We need the one structural piece of a 74.5 g quadcopter, 10,000 a year. Datum: the midpoint between the motors, x toward the tail.

- Motors at (±40.5, ±45). Each sits in a rubber grommet with a 10.6 mm neck, whose groove will suit your thickness.
- A 1.7 mm screw for each propeller guard, 8.8 mm outboard of the motor.
- Battery cage below: 3.6 mm posts pass up at (-8.5, 0) and (12, 0), 1.7 mm screws at (-19.2, ±12.6), and a raised pocket 12.2 x 17.6 mm at x 1.8.
- Canopy above: a hook 5 mm wide and 1.25 mm thick curls under your nose edge at x -33.1, its inner face on a 2.3 mm radius about the top of that edge. A countersunk screw with a 3.2 mm head comes from below at (26, 0); the battery slides past it.

Full thrust is 0.34 N a motor. A 1 m fall brings 0.73 J, often onto one corner. The maker runs circuit-board panels and cannot cut carbon fibre.

The fall matters far more than thrust, so the arms should bend a long way before they break. Woven glass-epoxy does that, and the maker can drill and rout it in panels without a mould. I lay the weave along the arms.

The plate is 1.6 mm thick and the arms 5.5 mm wide, giving a section modulus of 2.35 mm³. About 25 N at the motor brings the root near 400 MPa, with 12 mm of bend and 0.15 J stored. The rest of the fall must go elsewhere, so it needs testing. Radii of 3 mm blend the arms into the centre.

Each eye has a 10.4 mm hole, slightly tight on the grommet, with 2.8 mm of plate beside it. The hook gets a closed slot, 7.4 x 2.2 mm, behind a 1.5 mm web. The tail hole is countersunk to 3.4 mm, so the head lies flush. One window clears the raised pocket; a second, 13 x 12 mm, saves about half a gram.

The model, in build123d:

```python
"""Frame."""

import functools
import math
from build123d import *

MOTOR_X, MOTOR_Y = 40.5, 45
ARM_LENGTH = math.hypot(MOTOR_X, MOTOR_Y)
CORNERS = {"front left": (-1, -1), "front right": (-1, 1), "rear right": (1, 1), "rear left": (1, -1)}
SIDES = (-1, 1)
CLEAR_D = 1.9
COUNTERSINK_D = 3.4
STACK_SCREWS = [(-8.5, 0), (12, 0)]  # in the cage's posts
FRONT_SCREWS = [(-19.2, side * 12.6) for side in SIDES]  # up through cage and frame
TAIL_SCREW = (26, 0)  # frame to the canopy
GUARD_SCREW = 8.8  # outboard of the motor
FRAME_T = 1.6
NOSE_X = -33.1
FRAME_HALF = [(NOSE_X, 7.7), (-30.5, 10.4), (-17, 16.3), (15, 16.3), (27.5, 6), (28.8, 1.5)]
ARM_W, ARM_BLEND, FRAME_EDGE_R = 5.5, 3, 1.5
EYE_D, EYE_FLAT = 10.4, 8
EYE_HALF = [(-10.2, ARM_W / 2), (-4.3, EYE_FLAT), (4.3, EYE_FLAT), (11, 1.2)]
FRAME_WINDOWS = [(-19.8, 13, 12), (1.8, 12.6, 18)]  # x, length, width
WINDOW_R = 2
SPIGOT_HOLE_D = 3.8  # for the cage's posts
HOOK_WEB, HOOK_SLOT = 1.5, (7.4, 2.2)  # a closed slot behind the nose, for the canopy's hook


def mirrored(half):
    """A closed outline, anticlockwise, from its +y half listed toward +x."""
    return [(x, -y) for x, y in half] + half[::-1]


def arm(corner):
    """The motor's axis at the plate's underside, with +x outward along its arm."""
    sx, sy = CORNERS[corner]
    return Pos(sx * MOTOR_X, sy * MOTOR_Y) * Rot(0, 0, math.degrees(math.atan2(sy * MOTOR_Y, sx * MOTOR_X)))


ARMS = [arm(corner) for corner in CORNERS]


@functools.cache
def eye_outline():
    """An arm from the frame's centre, with the eye round its motor."""
    with BuildSketch() as eye:
        Polygon(*mirrored([(-ARM_LENGTH, ARM_W / 2), *EYE_HALF]), align=None)
        fillet([v for v in eye.vertices() if v.X > EYE_HALF[0][0] + 1], FRAME_EDGE_R)
        fillet([v for v in eye.vertices() if abs(v.X - EYE_HALF[0][0]) < 0.01], ARM_BLEND)
    return eye.sketch


def frame_outline():
    with BuildSketch() as outline:
        Polygon(*mirrored(FRAME_HALF), align=None)
        with Locations(*ARMS):
            add(eye_outline())
        fillet([v for v in outline.vertices() if FRAME_HALF[1][1] + 1 < abs(v.Y) < MOTOR_Y / 2], ARM_BLEND)
        fillet([v for v in outline.vertices() if abs(v.Y) < FRAME_HALF[1][1] + 0.1], FRAME_EDGE_R)
    return outline.sketch


with BuildPart() as frame:
    with BuildSketch():
        add(frame_outline())
        with Locations(*ARMS):
            Circle(EYE_D / 2, mode=Mode.SUBTRACT)
            with Locations((GUARD_SCREW, 0)):
                Circle(CLEAR_D / 2, mode=Mode.SUBTRACT)
        with Locations((NOSE_X + HOOK_WEB + HOOK_SLOT[1] / 2, 0)):
            SlotOverall(*HOOK_SLOT, rotation=90, mode=Mode.SUBTRACT)
        with Locations(*FRONT_SCREWS, TAIL_SCREW):
            Circle(CLEAR_D / 2, mode=Mode.SUBTRACT)
        with Locations(*STACK_SCREWS):
            Circle(SPIGOT_HOLE_D / 2, mode=Mode.SUBTRACT)
        for x, length, width in FRAME_WINDOWS:
            with Locations((x, 0)):
                RectangleRounded(length, width, WINDOW_R, mode=Mode.SUBTRACT)
    extrude(amount=FRAME_T)
    with Locations(Pos(TAIL_SCREW) * Rot(180, 0, 0)):
        CounterSinkHole(CLEAR_D / 2, COUNTERSINK_D / 2, FRAME_T, counter_sink_angle=90)

result = frame.part
```
